Two 20 mm shafts meet end to end in a robot's wrist, 1 mm either side of a joint plane, and must pass 46 N m at 1,500 rpm, yet pull apart by hand when the wrist is taken off. The connector stays on the rear shaft, which has a 6 × 6 × 16 mm key centred 13 mm behind the plane; the front shaft has a 6 × 6 × 25 mm key centred 15.5 mm ahead of it. All this happens inside a 35 mm bore that turns at another speed, between a shaft end 25 mm behind the plane and a bearing 29 mm ahead of it, in grease; 3,000 a year.

A 35 mm bore leaves only 7.5 mm round 20 mm shafts, so I use a plain muff. At 32 mm outside it keeps 1.5 mm clear all round, and at 50 mm long it stays 2 mm from its neighbour at each end.

Its two halves differ in fit. The rear 23 mm is ground to 19.98 mm and pressed on, so the muff stays with that shaft. The front 27 mm is ground to 20.03 mm and slides.

One keyway, 6 mm wide, runs right through, so a single broach cuts it and both keys line up. It leaves 3.2 mm of wall above. At 46 N m the keys carry 4.6 kN. The sliding one, with 19 mm of straight flank 2.5 mm high, sees 97 MPa, and the shorter fixed one 184 MPa, which C45 bears.

It is turned from bar.

CAD program (OpenSCAD, mm):

```openscad
// J6 coupling. Its axis is z, with the front toward +z; the joint plane lies at z = -189, not at the origin.

$fn = 96;

LEAD = 0.6;  // lead-in of seats, spigots and shafts
PRESS = 0.001;  // a keyed hub's ground bore under size, as a part of it

// key of a 20 mm shaft, DIN 6885 A
KEY_WIDE = 6;
KEY_WAY = 2.8;

J6_JOINT = -189;
SLIDE = 0.03;
SHAFT = 20;
MUFF_RADIUS = 16;
MUFF_START = J6_JOINT - 23;
MUFF_END = J6_JOINT + 27;

hub_radius = SHAFT * (1 - PRESS) / 2;
slide_radius = (SHAFT + SLIDE) / 2;

module muff_body() {
    rotate_extrude()
        polygon([
            // outside
            [MUFF_RADIUS - LEAD, MUFF_START],
            [MUFF_RADIUS, MUFF_START + LEAD],
            [MUFF_RADIUS, MUFF_END - LEAD],
            [MUFF_RADIUS - LEAD, MUFF_END],
            // inside
            [slide_radius + LEAD, MUFF_END],
            [slide_radius, MUFF_END - LEAD],
            [slide_radius, J6_JOINT],
            [hub_radius, J6_JOINT],
            [hub_radius, MUFF_START + LEAD],
            [hub_radius + LEAD, MUFF_START]
        ]);
}

module keyway(wide, top, start, end) {
    translate([0, -wide / 2, start - 1])
        cube([top, wide, end - start + 2]);
}

difference() {
    muff_body();
    keyway(KEY_WIDE, SHAFT / 2 + KEY_WAY, MUFF_START, MUFF_END);
}
```
